An intermediate gear in a robot's wrist needs a fixed axle. The gear runs on two 12 x 24 x 6 mm ball bearings side by side, whose inner rings measure 15.8 mm over their shoulders. From the floor of the aluminium gear pocket, the bearings start at 4 mm and the cover's inside is at 24.8 mm. The floor is 17 mm thick and has a 10 mm reamed hole right through, which must not leak grease. Two meshing gears on opposite sides together push the idler sideways with up to 854 N, 9 mm above the floor, at about 2,240 rpm. The bearings must come off for repair. Quantity: 1,500 yearly.

The axle stands on one end only, so bending at the pocket floor decides it: 854 N x 9 mm on a 10 mm section gives 78 MPa, which C45 carries without hardening. It is turned from bar, and the seats are ground.

The lower 17 mm is 10.03 mm in diameter and is pressed through the full thickness of the floor. This holds the pin upright and closes the hole against grease. A collar 15 mm across and 4 mm high stops it at the right depth and carries the bearings. It is smaller than the inner rings' shoulders, so it can't rub on the parts that turn.

Above it, a 12.01 mm seat holds both bearings. A groove for a standard 12 mm circlip begins 12 mm above the collar, right at the end of the second bearing, and lets a fitter take them off. The pin ends 24 mm above the floor. With only 0.8 mm to the cover, it can't work its way out.

The part in CadQuery (millimetres):

```python
"""Idler pin. z runs from its lower end toward the cover; the floor of the gear pocket is at z = 17."""

import cadquery as cq

SEAT = 0.01
TIGHT = 0.03  # press fit: more than the bore's tolerance
CIRCLIP_GROOVE = 11.5
CIRCLIP_SLOT = 1.1
EDGE = 0.3

press_r = (10 + TIGHT) / 2
collar_r = 15 / 2
seat_r = (12 + SEAT) / 2

# (radius, z) from the bottom up
IDLER_PIN = [
    (0, 0),
    (press_r - EDGE, 0),
    (press_r, EDGE),
    (press_r, 17),
    (collar_r - EDGE, 17),
    (collar_r, 17 + EDGE),
    (collar_r, 21 - EDGE),
    (collar_r - EDGE, 21),
    (seat_r, 21),
    (seat_r, 41 - EDGE),
    (seat_r - EDGE, 41),  # the cover keeps it from backing out
    (0, 41),
]

circlip_groove = (
    cq.Workplane("XY", origin=(0, 0, 33))
    .circle(seat_r + 1)
    .circle(CIRCLIP_GROOVE / 2)
    .extrude(CIRCLIP_SLOT)
)

result = (
    cq.Workplane("XZ")
    .polyline(IDLER_PIN)
    .close()
    .revolve(360, (0, 0, 0), (0, 1, 0))
    .cut(circlip_groove)
)
```
